Inside a pod's door, a cam moves this part, which turns a latch tip at the door's edge. Datum: middle of the door; y across, z to the edge, heights h above the housing's floor.

- Cam: disc 74 across about y = 129, z = 0, at h = 7.3 to 10.3, with a slot 7.2 wide. Its driving point is y = 129, z = 29 when latched, and moves 7 inward.
- Tip: axis at y = 109.5, z = 146.9, h = 8.8. Its tooth, 6 wide, has a 2.5 round end centred 7.2 below and swings 29° each way, outward when latched.
- Round bosses, 8 across, at y = 109.5, z = 49.5 and 121.5, can guide it. Ridges at y = 96.5 and 129.5 carry it at h = 3.8.
- The panel closes the space at h = 10.5. The rim at z = 149 has an opening 12 wide for the tip's drive.
- Without its cam it must slide 9 inward, for assembly.
- 40 N along z.
- 60,000 a year, plus as many mirrored.

A flat link with a pin at one end and a fork at the other is a simple injection moulding; carbon-filled polycarbonate is stiff enough for 40 N.

The plate is 2.8 mm thick and 40 wide. The cam's point lies 19.5 mm beside the guides, so 40 N tries to twist the arm with 780 N mm. Guides 72 mm apart take that with 11 N each. Their slots are 8.4 wide and 18 long, enough for the 9 mm assembly slide. Windows lighten the plate, and edge ribs and braces up to h = 10.3 keep it from buckling and lifting.

The follower is a hollow pin, 7 mm across, with 0.1 mm of room a side in the cam's slot.

The fork is 11.4 wide, passes the 12 mm opening and slides on the floor. Its window leaves 0.2 mm a side at the tooth's end and flares by 37° above, because the tooth leans 29°.

The part in FreeCAD (millimetres):

```python
"""Right latch arm."""

import FreeCAD as App
import Part
from FreeCAD import Vector
from math import radians, sin, tan

DRAFT = 1
PLAY = 0.2    # running clearance a side
FACE = 166
KEY_Y = 129
RIB_T = 2
DOOR_T = 2.5
DOOR_BACK = 150.5
FLOOR, LID = DOOR_BACK + DOOR_T, FACE - DOOR_T
GUIDE_Y = 109.5
GUIDE_Z = (49.5, 121.5)
POST_BOSS = 8
CAM_X = 160.3
LOCKED_R = 29
STROKE = 7
FOLLOWER_D = 7
ARM_X, ARM_T, ARM_Y, ARM_W, ARM_END = 157, 2.8, 113, 40, 140
ARM_WINDOWS = [[(99, 66), (113, 66), (127.5, 89), (99, 109)], [(128.5, 46), (128.5, 79), (119.5, 63), (119.5, 46)], [(128.5, 97), (128.5, 111), (119, 127), (119, 104)]]
ARM_BRACES = [(94.8, 115.2), (131.2, 89.7), (116.5, 65), (116.5, 50)]
ARM_REACH = 9    # how far an arm slides in without its cam, so that its tip clears the rim
TIP_Y = GUIDE_Y
TIP_Z = 146.9
SEAT_PLAY = 0.03
TOOTH_W = 6
FORK_W = 11.4
FORK_GAP = 2.9
FORK_KNEE = 155.4
FORK_FLARE = 37


def slope(angle):
    return tan(radians(angle))


def bend(before, corner, after, radius):
    """The start, middle and end of the arc that rounds a corner."""
    u, v = (before - corner).normalize(), (after - corner).normalize()
    half = u.getAngle(v) / 2
    reach = radius / tan(half)
    middle = (u + v).normalize() * (radius / sin(half) - radius)
    return [corner + u * reach, corner + middle, corner + v * reach]


def outline(x, corners):
    """A closed wire at x through corners (y, z) or (y, z, radius)."""
    points = [Vector(x, c[0], c[1]) for c in corners]
    count = len(points)
    turns = []
    for i, corner in enumerate(corners):
        if len(corner) == 3:
            turns.append(bend(points[i - 1], points[i], points[(i + 1) % count], corner[2]))
        else:
            turns.append([points[i]])
    edges = []
    for i, turn in enumerate(turns):
        if len(turn) == 3:
            edges.append(Part.Arc(*turn).toShape())
        edges.append(Part.makeLine(turn[-1], turns[(i + 1) % count][0]))
    return Part.Wire(edges)


def band(x, points, width, radius=0):
    """The wire at x round a strip of that width, along a course with rounded bends and ends."""
    points = [Vector(x, y, z) for y, z in points]
    course = [points[0]]
    for before, corner, after in zip(points, points[1:], points[2:]):
        course += bend(before, corner, after, radius)
    course.append(points[-1])

    # The course repeats: start of a straight, its end, middle of a bend
    left, right = [], []
    for i, point in enumerate(course):
        a, b = ((i, i + 1), (i - 1, i), (i - 1, i + 1))[i % 3]
        across = Vector(1, 0, 0).cross(course[b] - course[a]).normalize() * (width / 2)
        left.append(point + across)
        right.append(point - across)
    near = course[0] + (course[0] - course[1]).normalize() * (width / 2)
    far = course[-1] + (course[-1] - course[-2]).normalize() * (width / 2)
    loop = left + [far] + right[::-1] + [near]

    edges = []
    for i in range(0, len(loop), 3):
        edges.append(Part.makeLine(loop[i], loop[i + 1]))
        edges.append(Part.Arc(loop[i + 1], loop[i + 2], loop[(i + 3) % len(loop)]).toShape())
    return Part.Wire(edges)


def drafted_block(x, height, y_low, y_high, z_low, z_high):
    """A block from x along the x axis, its four sides drafted inwards."""
    wires = []
    for level, inset in ((x, 0), (x + height, abs(height) * slope(DRAFT))):
        a, b, c, d = y_low + inset, y_high - inset, z_low + inset, z_high - inset
        wires.append(outline(level, [(a, c), (b, c), (b, d), (a, d)]))
    return Part.makeLoft(wires, True, True)


def fork_window():
    """The flared window in an arm's end, which takes the tip's tooth."""
    z, half = TIP_Z + STROKE / 2, FORK_GAP / 2
    flank = lambda x: half + (x - FORK_KNEE) * slope(FORK_FLARE)
    corners = [(z - half, FLOOR), (z - half, FORK_KNEE), (z - flank(CAM_X), CAM_X), (z + 8, CAM_X), (z + 8, ARM_X), (z + flank(ARM_X), ARM_X), (z + half, FORK_KNEE), (z + half, FLOOR)]
    points = [Vector(x, TIP_Y, v) for v, x in corners]
    wire = Part.makePolygon(points + points[:1])
    flanks = []
    for s in (1, -1):
        side = wire.rotated(Vector(FLOOR, TIP_Y, 0), Vector(0, 0, 1), s * DRAFT)
        flanks.append(side.translated(Vector(0, s * (TOOTH_W / 2 + PLAY), 0)))
    return Part.makeLoft(flanks, True, True)


def make_latch_arm():
    """The upper arm on the +y side, latched. x points out of the door; the housing's floor, h = 0, is at x = 153."""
    y0, y1, top = ARM_Y - ARM_W / 2, ARM_Y + ARM_W / 2, ARM_X + ARM_T
    f0, f1, end = TIP_Y - FORK_W / 2, TIP_Y + FORK_W / 2, TIP_Z + STROKE / 2 + 3.9
    high = LID - PLAY - top
    thick = Vector(ARM_T, 0, 0)

    plate = Part.Face(outline(ARM_X, [(KEY_Y + 5, LOCKED_R - 5, 4), (y1, 45), (y1, 113, 10), (f1 + 5, ARM_END, 3), (f1, ARM_END, 2), (f1, end), (f0, end), (f0, ARM_END, 2), (y0, ARM_END, 2), (y0, 46, 5), (KEY_Y - 4, LOCKED_R - 5, 4)])).extrude(thick)
    openings = []
    for z in GUIDE_Z:
        middle, reach = z + ARM_REACH / 2, (ARM_REACH + 1 - 2 * PLAY) / 2
        openings.append(band(ARM_X, [(GUIDE_Y, middle - reach), (GUIDE_Y, middle + reach)], POST_BOSS + 2 * PLAY))
    # Windows leave a light truss
    for window in ARM_WINDOWS:
        openings.append(outline(ARM_X, [(*c, 1.5) for c in window]))
    for opening in openings:
        plate = plate.cut(Part.Face(opening).extrude(thick))

    # Edge ribs and a K of braces stiffen it, and run under the panel
    ribs = []
    for y, end_z in ((y0 + 1.5, ARM_END - 2), (y1 - 1.5, 110)):
        ribs.append(drafted_block(top, high, y - RIB_T / 2, y + RIB_T / 2, 50, end_z))
    braces = Part.makeLoft([
        band(top, ARM_BRACES, RIB_T, 1.5),
        band(top + high, ARM_BRACES, RIB_T - 2 * high * slope(DRAFT), 1.5),
    ], True, True)

    # The fork slides on the housing's floor
    fork = drafted_block(ARM_X, FLOOR + SEAT_PLAY - ARM_X, f0, f1, end - 9, end)

    # Hollow follower with a lead-in
    r, axis = FOLLOWER_D / 2, Vector(1, 0, 0)
    foot = Vector(top, KEY_Y, LOCKED_R)
    follower = Part.makeCylinder(r, high - 0.7, foot, axis)
    follower = follower.fuse(Part.makeCone(r, r - 0.7, 0.7, foot + axis * (high - 0.7), axis))
    follower = follower.cut(Part.makeCylinder(1.5, high, foot, axis))

    arm = plate.multiFuse(ribs + [braces, fork, follower])
    return arm.cut(fork_window()).removeSplitter()


result = make_latch_arm()
Part.show(result)
```
